A screw conveyor that gathers sludge under water is built on a pipe. At each end of the pipe this part connects it to a shaft and passes on the torque. Each machine has two screws, so 160 are needed a year.

Datum: the part's end face, toward the shaft's shoulder.
- Shaft: 25 mm, reaching 42 mm into the part, with a 10.2 mm cross hole at 22 mm for an M10 screw. In the shaft at the pipe's outer end this hole is a slot, 16.2 mm long, which lets that shaft slide 3 mm either way in the part.
- Pipe: stainless steel, 42.4 mm outside, 36 mm inside. Its end lies 6 mm from the datum. The same M10 screw passes through the pipe's wall.
- Torque: 280 N·m, and 340 N·m in a jam, either way.
- The part itself may not stand out beyond the pipe, where rags would catch.
- The shaft must come out again for repair.

The part fills the gap between a 25 mm shaft and a 36 mm pipe bore, so it is a plain turned bush. I make it of 304, as the pipe is stainless and the two are welded.

A spigot of 35.8 mm centres it in the pipe. The first 6 mm are a flange of 42.4 mm, flush with the pipe, so rags find no step. The bore is 25.05 mm and lets the shaft slide out. At 50 mm the part runs 8 mm past the shaft's end.

The 10.2 mm cross hole, 22 mm from the face, is drilled through pipe and hub together after welding, so the two line up. The screw then bears on both walls, about 8.6 mm thick in all. At 280 N·m, on a mean radius of 16.9 mm, each side carries 280 / (2 × 0.0169) = 8.3 kN, a bearing stress of 97 MPa. A jam raises it to 118 MPa, which 304 still takes.

The model, in build123d:

```python
"""Auger hub."""

from build123d import *

CORE_D = 42.4
CORE_WALL = 3.2
HUB_FLANGE = 6
HUB_L = 50
HUB_BOLT = 22
CROSS_HOLE = 10.2
SHAFT_D = 25
WAYS = {"+x": ((0, 1, 0), (1, 0, 0)), "-x": ((0, -1, 0), (-1, 0, 0)), "+y": ((-1, 0, 0), (0, 1, 0)),
        "-y": ((1, 0, 0), (0, -1, 0)), "+z": ((1, 0, 0), (0, 0, 1)), "-z": ((1, 0, 0), (0, 0, -1))}
UP = (Align.CENTER, Align.CENTER, Align.MIN)


def at(x, y, z, way="+z", turn=0):
    """A place whose z axis points that way; on upright faces its y axis points up."""
    return Plane((x, y, z), *WAYS[way]).location * Rot(0, 0, turn)


def peg(d, length, *places, mode=Mode.ADD):
    """Cylinders that rise from places in the open part."""
    with Locations(*places):
        Cylinder(d / 2, length, align=UP, mode=mode)


def bore(d, length, *places):
    peg(d, length, *places, mode=Mode.SUBTRACT)


def half_section(*points):
    """The half section of a round piece about z, from (diameter, z) pairs."""
    with BuildSketch(Plane.XZ) as section:
        with BuildLine():
            Polyline(*[(d / 2, z) for d, z in points], close=True)
        make_face()
    return section.sketch


HUB_PILOT = CORE_D - 2 * CORE_WALL - 0.2
AUGER_HUB = [(SHAFT_D + 0.05, 0.5), (SHAFT_D + 1, 0), (CORE_D - 1.4, 0), (CORE_D, 0.7), (CORE_D, HUB_FLANGE), (HUB_PILOT, HUB_FLANGE), (HUB_PILOT, HUB_L - 1), (HUB_PILOT - 2, HUB_L), (SHAFT_D + 0.05, HUB_L)]

with BuildPart() as hub:
    revolve(half_section(*AUGER_HUB), Axis.Z)
    bore(CROSS_HOLE, 60, at(0, -30, HUB_BOLT, "+y"))

result = hub.part
```
